A dust hood over a laser scanner needs an end wall that also holds the hood's thin sheets in place; 100 are wanted a year. The wall stands on a shelf with M4 clearance holes 23 and 113 mm from the left sheet's inner face, between side sheets 126 mm apart and under a roof 160 mm above the shelf, whose bend has a 1.5 mm inside radius. The side sheets have M3 clearance holes 50 and 135 mm above the shelf. These and the shelf's holes lie 4 mm in from the hood's outer end, and a motor inside ends 18 mm from that outer end.

All six screws enter the wall's edges, so the edges must be thick enough to tap. At 8 mm the M4 threads keep 2 mm of metal on each side, the plate is centred on the holes 4 mm from the hood's end, and 10 mm remains to the motor. A folded sheet would need flanges and pressed nuts for the same job.

The plate is milled from 6061-T6 to 126 x 160 mm. Two M4 threads 10 mm deep go into the lower edge, and two M3 threads 8 mm deep into each side. The upper corners have a 2 mm radius to clear the bend of the roof. The faces stay plain, since nothing passes through this end. Anodising protects it.

CAD program (FreeCAD, mm):

```python
"""Scanner front plate. The shelf's top is z = 0, the left sheet's inner face is x = -55, and y = 0 is the middle of the plate's thickness, 4 mm in from the hood's outer end."""

import FreeCAD as App
import Part
from FreeCAD import Vector

UP = Vector(0, 0, 1)
RIGHT = Vector(1, 0, 0)
LEFT = Vector(-1, 0, 0)
FAR = Vector(0, 1, 0)


def grid(xs, ys, zs):
    """Every point with one of these x, y and z."""
    xs, ys, zs = ([v] if isinstance(v, (int, float)) else v for v in (xs, ys, zs))
    return [Vector(x, y, z) for x in xs for y in ys for z in zs]


PITCH = {3: 0.5, 4: 0.7, 5: 0.8, 6: 1, 8: 1.25, 16: 2}
TAP_DRILL = {3: 2.5, 4: 3.3, 5: 4.2, 6: 5, 8: 6.8, 16: 14}
ENTRY_X = -17
BEAM_H = 35
APERTURE = 25
GALLERY_X = (22, 41)
GALLERY_H = 75
HOOD_X = (-55, 71)
HOOD_H = 160
END_PLATE_T = 8
END_PLATE_SCREW_X, HOOD_SCREW_H, SCANNER_SOCKET = (-32, 58), (50, 135), (29, 125)


def drilled(shape, points, way, diameter, depth):
    for p in points:
        shape = shape.cut(Part.makeCylinder(diameter / 2, depth, p, way))
    return shape


def coned(shape, points, way, wide, narrow, depth, below=0):
    for p in points:
        shape = shape.cut(Part.makeCone(wide / 2, narrow / 2, depth, p + way * below, way))
    return shape


def blind(shape, points, way, diameter, depth):
    """A hole that ends in the drill's point."""
    shape = drilled(shape, points, way, diameter, depth)
    return coned(shape, points, way, diameter, 0, 0.3 * diameter, depth)


def tapped(shape, points, way, size, depth):
    shape = drilled(shape, points, way, size, depth)
    return blind(shape, points, way, TAP_DRILL[size], depth + 2 * PITCH[size])


entry = False

plate = Part.makeBox(HOOD_X[1] - HOOD_X[0], END_PLATE_T, HOOD_H, Vector(HOOD_X[0], -END_PLATE_T / 2, 0))
top_corners = [
    e for e in plate.Edges
    if abs(e.CenterOfMass.z - HOOD_H) < 1e-6 and abs(e.CenterOfMass.y) < 1e-6 and e.BoundBox.XLength < 1e-3
]
plate = plate.makeFillet(2, top_corners)

plate = tapped(plate, grid(END_PLATE_SCREW_X, 0, 0), UP, 4, 10)
for x, way in zip(HOOD_X, (RIGHT, LEFT)):
    plate = tapped(plate, grid(x, 0, HOOD_SCREW_H), way, 3, 8)
if entry:
    plate = drilled(plate, [Vector(ENTRY_X, -END_PLATE_T / 2, BEAM_H)], FAR, APERTURE, END_PLATE_T)
    plate = drilled(plate, grid(GALLERY_X, -END_PLATE_T / 2, GALLERY_H), FAR, 17, END_PLATE_T)
    plate = drilled(plate, [Vector(SCANNER_SOCKET[0], -END_PLATE_T / 2, SCANNER_SOCKET[1])], FAR, 16, END_PLATE_T)  # M16 x 1.5

result = plate
Part.show(result)
```
